Please design the part that keeps a motor's front bearing in its aluminium flange when the shaft is pushed inward with 74 N.

Datum is the rear face of the bearing's outer ring, on the shaft axis. The ring is 35 mm outside and its shield begins at 29.8 mm. The flange's rear face lies 0.2 mm in front of the datum. Three M3 screws come through the flange from the front, on a 41.5 mm circle at 90, 210 and 330 degrees, and reach 3.8 mm behind the datum.

The housing bore around it is 53 mm. The potted winding begins 4.5 mm behind the datum. At assembly the part must slip over a finished rotor 25.4 mm across. It runs dry at about 90 C. Yearly need: 60,000.

A flat ring does this job, and at 60,000 a year it is blanked from DC01 strip in one stroke, then drilled, tapped and zinc plated.

The inside is 30.5 mm. That clears the shield and the 25.4 mm rotor and still leaves a band about 2 mm wide on the outer ring. The outside is 48.5 mm, which leaves 2 mm of metal beyond the threads and 2.25 mm of air to the housing.

Thickness follows from the thread. The screws arrive from the front and there is no room for nuts behind, so the ring itself is tapped M3. At 3 mm it gives six turns of thread, and the screw tips stand out by 0.8 mm, still 0.7 mm short of the winding. Because the bearing stands 0.2 mm proud of the flange, the flat ring presses on the bearing first and needs no step.

The model, in build123d:

```python
"""Bearing retainer.

Z = 0 is the ring's rear face, 3 mm behind the datum; Z points forward, to the bearing.
"""

import math
from build123d import *

RETAINER_PCD = 41.5
RETAINER_ANGLES = (90, 210, 330)
RETAINER_OD, RETAINER_ID, RETAINER_T = 48.5, 30.5, 3


def polar(radius, degrees):
    return (radius * math.cos(math.radians(degrees)), radius * math.sin(math.radians(degrees)))


def ring_of(radius, angles, z=0):
    return [(*polar(radius, a), z) for a in angles]


def annulus(outer_d, inner_d, z=0):
    with BuildSketch(Plane.XY.offset(z)) as sketch:
        Circle(outer_d / 2)
        Circle(inner_d / 2, mode=Mode.SUBTRACT)
    return sketch.sketch


with BuildPart() as retainer:
    extrude(annulus(RETAINER_OD, RETAINER_ID), amount=RETAINER_T)
    with Locations(ring_of(RETAINER_PCD / 2, RETAINER_ANGLES)):  # M3
        Hole(1.5)

result = retainer.part
```
